- Joins the end of a robot's upper arm tube to the port of a joint housing.
- Datum: the port's face is z = 0, with the tube toward +z.
- Port: 114 mm across, with a bore of 88 mm, 4.5 mm deep, and twelve M4 threads, 10 mm deep, on a 102 mm circle from 15° on.
- An M3 set screw in the port points at the axis at 180°, 3 mm below the face. Its tip reaches in to 42 mm from the axis.
- Tube: aluminium, 86 mm outside, 76 mm bore, ending at z = 9. A keyway 3.05 mm wide and 1.3 mm deep runs 8 mm into its bore at 0°; the two ends of the arm must line up.
- Wires with their plugs pass through the middle: keep 50 mm clear.
- Bending up to 230 N m when a brake slips.
- Screws must be reachable with the tube in place.
- 6,000 a year.

Almost every surface is round, so it is turned from 6061 tube; only holes and notch are milled.

A pilot 87.88 mm across and 4 mm long centres it in the port. The flange is 6 mm thick. Its screw heads are sunk 2 mm, so an M4 × 12 screw has 8 mm of thread in the housing. The heads sit outside the 86 mm neck, where a key reaches them along the tube.

The tube is bonded over a spigot 75.88 mm across and 20 mm long, with 0.06 mm of glue all round. Bending of 230 N m shears the glue by 230,000 / (π × 37.9² × 19) = 2.7 MPa, low for a structural adhesive. A hole for a 3 mm pin, 4 mm up the spigot, clocks the tube through its keyway.

A notch in the pilot takes the set screw's tip. The 68 mm bore leaves more room than the wires need and saves mass.

CAD program (CadQuery, mm):

```python
"""Tube flange."""

import cadquery as cq

CLEARANCE = {2: 2.2, 2.5: 2.7, 3: 3.4, 4: 4.5, 5: 5.5, 6: 6.6}
CAP_HEAD = {2: (3.8, 1.5), 2.5: (4.5, 2), 3: (5.5, 2.5), 4: (7, 3), 5: (8.5, 4), 8: (13, 6)}  # ISO 4762: across, key
LEAD_IN, BOND, PILOT_PLAY, PRESS = 0.4, 0.06, 0.12, 0.03  # chamfer; plays and interference on the diameter, but BOND on the radius

LOCK_Z = 3
LOCK_W = 3.175
LOCK_REACH = 2

port_d = 114
screw, count, bolts = 4, 12, 102
pilot_d, pilot_h = 88, 4
lock_r = pilot_d / 2 - LOCK_REACH

UPPER_D, UPPER_BORE, TUBE_FLANGE_T, TUBE_COLLAR, TUBE_SPIGOT, TUBE_SINK = 86, 76, 6, 9, 20, 2
FLANGE_BORE = 68
KEY_D = 3
KEY_L = 5
KEY_Z = 4


def head_room(screw):
    return CAP_HEAD[screw][0] + 0.5


def tube_flange_section():
    """The closed half section, in (radius, z)."""
    bore, collar = FLANGE_BORE / 2, UPPER_D / 2
    pilot, spigot, rim, top = (pilot_d - PILOT_PLAY) / 2, UPPER_BORE / 2 - BOND, port_d / 2, TUBE_COLLAR + TUBE_SPIGOT
    return (
        cq.Workplane("XZ")
        .moveTo(bore + 1, -pilot_h)
        .lineTo(pilot - LEAD_IN, -pilot_h)
        .lineTo(pilot, -pilot_h + LEAD_IN)
        .lineTo(pilot, 0)
        .lineTo(rim - LEAD_IN, 0)
        .lineTo(rim, LEAD_IN)
        .lineTo(rim, TUBE_FLANGE_T - 1.5)
        .tangentArcPoint((rim - 1.5, TUBE_FLANGE_T), relative=False)
        .lineTo(collar + 2.5, TUBE_FLANGE_T)
        .tangentArcPoint((collar, TUBE_FLANGE_T + 2.5), relative=False)
        .lineTo(collar, TUBE_COLLAR)
        .lineTo(spigot, TUBE_COLLAR)
        .lineTo(spigot, top - 1)
        .lineTo(spigot - 1, top)
        .lineTo(bore + 1, top)
        .lineTo(bore, top - 1)
        .lineTo(bore, -pilot_h + 1)
        .close()
    )


flange = tube_flange_section().revolve(360, (0, 0, 0), (0, 1, 0))

# port screws, with their heads sunk
flange = (
    flange.copyWorkplane(cq.Workplane("XY", origin=(0, 0, TUBE_FLANGE_T)))
    .polarArray(bolts / 2, 180 / count, 360, count)
    .cboreHole(CLEARANCE[screw], head_room(screw), TUBE_SINK)
)

# radial key hole in the spigot
key_hole = (
    cq.Workplane("YZ", origin=(UPPER_BORE / 2, 0, TUBE_COLLAR + KEY_Z))
    .circle((KEY_D - PRESS) / 2)
    .extrude(-KEY_L)
)

# The set screw's tip stands in it, so that the flange can't turn in the port.
lock_notch = (
    cq.Workplane("XY", origin=(-(lock_r + 3), 0, -pilot_h))
    .slot2D(6 + LOCK_W, LOCK_W)
    .extrude(pilot_h - LOCK_Z + LOCK_W / 2)
)

result = flange.cut(key_hole).cut(lock_notch)
```
